Backbone of a surgical needle head: it carries the spindle, its motor and four slides, and one feed slide pushes it all at the skin. Datum: punch line; x = 0 at the tip, rear negative; z up.

- Feed carriage on z = 41: four M3, 24 × 22 mm, about x = -130; 40 N.
- Spindle bearings 8 × 16 × 5, rear faces at x = -84 and -67.
- Motor 16 mm, z = -16, front at x = -98; gears at x = -92 to -87.
- A 3.5 mm needle tube on the line; a 4 mm rod guide at z = 13.
- Slides under z = 35: lengthwise at x = -161 (M3, 88 mm apart), crosswise at x = -49 (16 mm apart).
- Slides on y = -14 (z = 13) and y = 14 (z = 27): M3 at x = -101 and -70.
- Springs: 14 mm, seat x = -212, z = 52, 14 N; M3 post on y = 14, x = -215, z = 44.
- 50 a year.

Bearings, motor and slides must share one set of axes, so I mill the frame from a single block of 6061-T6 instead of screwing walls to a plate.

It is a beam 180 mm long, 28 mm wide and 6 mm thick, between the feed carriage and the lower slides. Two walls hang from it: 24 mm long for the bearings and 8 mm for the motor. The 12 mm between them hold the gears. The flank slides' screws enter these same walls.

Both bearings sit in one bore, cut from the front to a shoulder at x = -84, so they line up. Its diameter is 15.99 mm for a light press. About 3 mm remain between it and the guide's hole, and 3 mm under the motor. M3 set screws hold motor and guide.

A lug at the rear rises to z = 60 and takes the spring's thrust, with a reamed hole for a pin that centres the spring. The inner corners are rounded by 3.5 mm for the cutter.

CAD program (FreeCAD, mm):

```python
"""Tool frame."""

import FreeCAD as App
import Part
from FreeCAD import Vector

PRESS = 0.01
FRAME_WIDTH, FRAME_UNDER, FRAME_TOP, FRAME_FRONT, FRAME_REAR = 28, 35, 41, -38, -218
BEARING_WALL, MOTOR_WALL, IMPLANT_Z = (-86, -62, -12), (-106, -98, -27), 13  # rear, front, foot
FEED_X = -130
FEED_SCREWS = (24, 22)
SPRING_Z = 52
SPRING_LUG = (6, 60)
SPRING_PIN = (10, 20)
SLIDES = {"Needle": (-98, 72, -123), "Pusher": (-161, 100, -203), "Index": (-49, 78, -49), "Implant": (-88, 60, -111)}  # middle, length, carriage
FLANKS, FLANK_SCREWS = {"Needle": (-1, 13), "Implant": (1, 27)}, (-101, -70)  # these two slides lie on the frame's flanks: side, height
SEAT_DEPTH = 8
MODULE = 0.5
SPINDLE_TEETH = 40
PINION_TEETH = 24
MOTOR_Z = -MODULE * (SPINDLE_TEETH + PINION_TEETH) / 2
MOTOR = (16, 40)
SPINDLE_BALL = (688, 8, 16, 5)
POST_Z = 44
POST_X = (-215, -101)
SLEEVE_D = 3.5
STEM_D = 4
UP = (0, 0, 1)
DOWN = (0, 0, -1)
PITCH = {2: 0.4, 2.5: 0.45, 3: 0.5, 4: 0.7, 5: 0.8, 6: 1, 8: 1.25, 10: 1.5, 12: 1.75}
CLEARANCE = {2: 2.4, 2.5: 2.9, 3: 3.4, 4: 4.5, 5: 5.5, 6: 6.6, 8: 9, 10: 11}


def facing(at, way):
    """A place for a hole or screw: on a face, with z out of it."""
    return Vector(*at), Vector(*way)


def drill(piece, places, d, depth, kind="drill"):
    for at, way in places:
        if kind == "sink":
            tool = Part.makeCone(d / 2, d / 2 - depth, depth, at, way * -1)
        else:
            tool = Part.makeCylinder(d / 2, depth, at, way * -1)
        piece = piece.cut(tool)
    return piece


def tap(piece, places, m, depth, blind=False):
    piece = drill(piece, places, round(m - PITCH[m] + 0.001, 2 if m < 3 else 1), depth + 2 * PITCH[m] * blind)
    return drill(piece, places, m, depth)


def clear(piece, places, m, depth, countersunk=False):
    piece = drill(piece, places, CLEARANCE[m], depth)
    if countersunk:
        piece = drill(piece, places, 2.24 * m, (2.24 * m - CLEARANCE[m]) / 2, "sink")
    return piece


BALLS_X = (BEARING_WALL[0] + 2, BEARING_WALL[1] - SPINDLE_BALL[3])  # the rear faces of the spindle's bearings


def slide_screws(name):
    """On the frame's flank or top; the index slide lies across."""
    if name in FLANKS:
        side, z = FLANKS[name]
        return [facing((x, side * FRAME_WIDTH / 2, z), (0, side, 0)) for x in FLANK_SCREWS]
    middle, length, _ = SLIDES[name]
    if name == "Index":
        spread = FRAME_WIDTH - 12
        return [facing((middle, side * spread / 2, FRAME_TOP), UP) for side in (-1, 1)]
    spread = length - 12
    return [facing((middle + side * spread / 2, 0, FRAME_TOP), UP) for side in (-1, 1)]


def feed_screws(z):
    return [facing((FEED_X + i * FEED_SCREWS[0] / 2, k * FEED_SCREWS[1] / 2, z), DOWN) for i in (-1, 1) for k in (-1, 1)]


def on_line(x, z=0, way=1):
    return [facing((x, 0, z), (way, 0, 0))]


def motor_screw():
    return [facing((sum(MOTOR_WALL[:2]) / 2, -FRAME_WIDTH / 2, MOTOR_Z), (0, -1, 0))]


def guide_screw():
    return [facing((BEARING_WALL[1] - SEAT_DEPTH / 2, FRAME_WIDTH / 2, IMPLANT_Z), (0, 1, 0))]


def spring_post():
    """On the tool frame."""
    return [facing((POST_X[0], FRAME_WIDTH / 2, POST_Z), (0, 1, 0))]


def block(x0, x1, z0, z1):
    """A block over the frame's whole width."""
    return Part.makeBox(x1 - x0, FRAME_WIDTH, z1 - z0, Vector(x0, -FRAME_WIDTH / 2, z0))


outside, (rear, front, _) = SPINDLE_BALL[2], BEARING_WALL
frame = block(FRAME_REAR, FRAME_FRONT, FRAME_UNDER, FRAME_TOP).multiFuse([
    *(block(x0, x1, foot, FRAME_TOP) for x0, x1, foot in (BEARING_WALL, MOTOR_WALL)),
    block(FRAME_REAR, FRAME_REAR + SPRING_LUG[0], FRAME_TOP, SPRING_LUG[1]),
]).removeSplitter()

# the inner corners between the bar, its walls and the spring lug
corners = []
for e in frame.Edges:
    c = e.CenterOfMass
    across = abs(c.y) < 1e-4 and abs(e.Length - FRAME_WIDTH) < 1e-4
    level = min(abs(c.z - FRAME_UNDER), abs(c.z - FRAME_TOP)) < 1e-4
    if across and level and FRAME_REAR + 0.1 < c.x < FRAME_FRONT - 0.1:
        corners.append(e)
frame = frame.makeFillet(3.5, corners)

frame = drill(frame, on_line(front), SLEEVE_D + 0.1, front - MOTOR_WALL[0])
frame = drill(frame, on_line(front, IMPLANT_Z), STEM_D + 0.1, front - MOTOR_WALL[0])
frame = drill(frame, on_line(front), outside - 2, front - rear)
frame = drill(frame, on_line(front), outside - PRESS, front - BALLS_X[0])
frame = drill(frame, on_line(MOTOR_WALL[0], MOTOR_Z, -1), MOTOR[0], MOTOR_WALL[1] - MOTOR_WALL[0])
frame = drill(frame, on_line(FRAME_REAR, SPRING_Z, -1), SPRING_PIN[0], SPRING_LUG[0])
frame = tap(frame, motor_screw(), 3, (FRAME_WIDTH - MOTOR[0]) / 2 + 1)
frame = tap(frame, guide_screw(), 3, FRAME_WIDTH / 2 - 1)
frame = tap(frame, spring_post(), 3, 7, blind=True)
frame = clear(frame, feed_screws(FRAME_UNDER), 3, FRAME_TOP - FRAME_UNDER)
for name in SLIDES:
    if name in FLANKS:
        frame = tap(frame, slide_screws(name), 3, 7.5, blind=True)
    else:
        frame = clear(frame, slide_screws(name), 3, FRAME_TOP - FRAME_UNDER, countersunk=True)

result = frame
Part.show(result)
```
